- Covers the lithium cell in the back of a hand-held pipette. It is opened only for service.
- The recess in the housing is 27 mm wide (26.8 mm at its floor), 51.9 mm high and 1.6 mm deep. Heights count from its lower edge, on the centre line.
- The cell's bay opens in the recess from 1.6 to 43.6 mm. Foam behind the cell, squeezed from 2 to 1.4 mm, pushes the cell outwards against the door.
- At the lower edge the housing's skin forms a lip 1.4 mm thick. Behind it is a catch 8.7 mm wide and 2.3 mm deep.
- A boss with a 1.75 mm pilot hole ends level with the recess's floor, at 45.9 mm.
- The outside is held in the hand and wiped with 70% ethanol, at 4 to 40 °C. Nothing should stand proud.
- Yearly need: 3,000.

The foam pushes the door outwards all the time, so both ends must be held. A tongue holds the lower end and one countersunk screw the upper, which saves a second screw.

The door is an injection-moulded PC-ABS plate. At 1.3 mm thick it lies 0.3 mm deep in its 1.6 mm recess, and at 26.6 mm wide it has at least 0.1 mm of play on each side. It is 50 mm long in a 51.9 mm recess, because it is laid in high and slid down 1.5 mm.

The tongue is 8 mm wide and 1.2 mm thick. It stands on the inner face, so it passes behind the 1.4 mm lip with 0.2 mm to spare, and ends 1.2 mm under it. Raised by the 1.5 mm slide, it comes clear.

A door as thick as the recess is deep does not stay flush: the foam takes up the 0.2 mm behind the lip, and the door's lower edge stands that much proud. That is why the outer face is 0.3 mm lower, and the countersink and grooves with it. Pushed out against the lip, the lower edge lies 0.1 mm below the housing's surface, and the tongue keeps its 0.2 mm for sliding. The thinner plate bends 1.9 times as far under the foam as one of 1.6 mm, and has 0.2 mm for that in the middle before it stands proud. Reckoned as a strip held at the lip and the screw, with a modulus of 2,300 MPa, it bends that far under 1.8 N spread along it, so the foam must be soft enough to push no harder.

The screw's 4.2 mm countersink brings the head flush with the door's outer face. Four grooves, 12 mm long and 0.3 mm deep, give the thumb a hold for sliding.

CAD program (CadQuery, mm):

```python
"""Battery door, drawn where it sits in the pipette: the recess's lower edge is at y = 221.4, the centre line at x = 0.
The outside faces -z; the housing's surface is at z = -13.5."""

import math

import cadquery as cq

WALL = 1.6
DRAFT = 1
SCREW_HEAD = 4.2
CLEAR = 2.5
BACK = 13.5
SUNK = 0.3  # door's face below the housing's: the foam pushes the lower edge out by 0.2
BAY_HALF = 13.5
DOOR_Y, DOOR_TOP, DOOR_SLIDE, DOOR_SCREW_Y, TONGUE = 221.5, 271.5, 1.5, 267.3, 4


def pad(x0, x1, y0, y1, z0, z1, draft=DRAFT):
    """Feature: a rectangular pad or pocket that narrows from z0 to z1."""
    width, height = abs(x1 - x0), abs(y1 - y0)
    inset = 2 * abs(z1 - z0) * math.tan(math.radians(draft))
    return (
        cq.Workplane("XY", origin=((x0 + x1) / 2, (y0 + y1) / 2, z0))
        .rect(width, height)
        .workplane(offset=z1 - z0)
        .rect(width - inset, height - inset)
        .loft(ruled=True)
    )


inner, outer = WALL - BACK, SUNK - BACK
door = pad(0.2 - BAY_HALF, BAY_HALF - 0.2, DOOR_Y, DOOR_TOP, inner, outer)
door = door.union(pad(-TONGUE, TONGUE, DOOR_Y + 0.2 - DOOR_SLIDE, DOOR_Y + 2, inner, inner + 1.2))

countersink = (
    cq.Workplane("XZ", origin=(0, DOOR_SCREW_Y, outer))
    .polyline([
        (0, -2),
        ((SCREW_HEAD + 0.2) / 2, -2),
        ((SCREW_HEAD + 0.2) / 2, -0.1),
        (CLEAR / 2, (SCREW_HEAD - CLEAR) / 2),
        (CLEAR / 2, 3),
        (0, 3),
    ])
    .close()
    .revolve(360, (0, 0, 0), (0, 1, 0))
)
door = door.cut(countersink)

for k in range(4):  # thumb grooves
    door = door.cut(pad(-6, 6, DOOR_Y + 8 + 2.5 * k, DOOR_Y + 9.2 + 2.5 * k, outer, outer + 0.3))

result = door
```
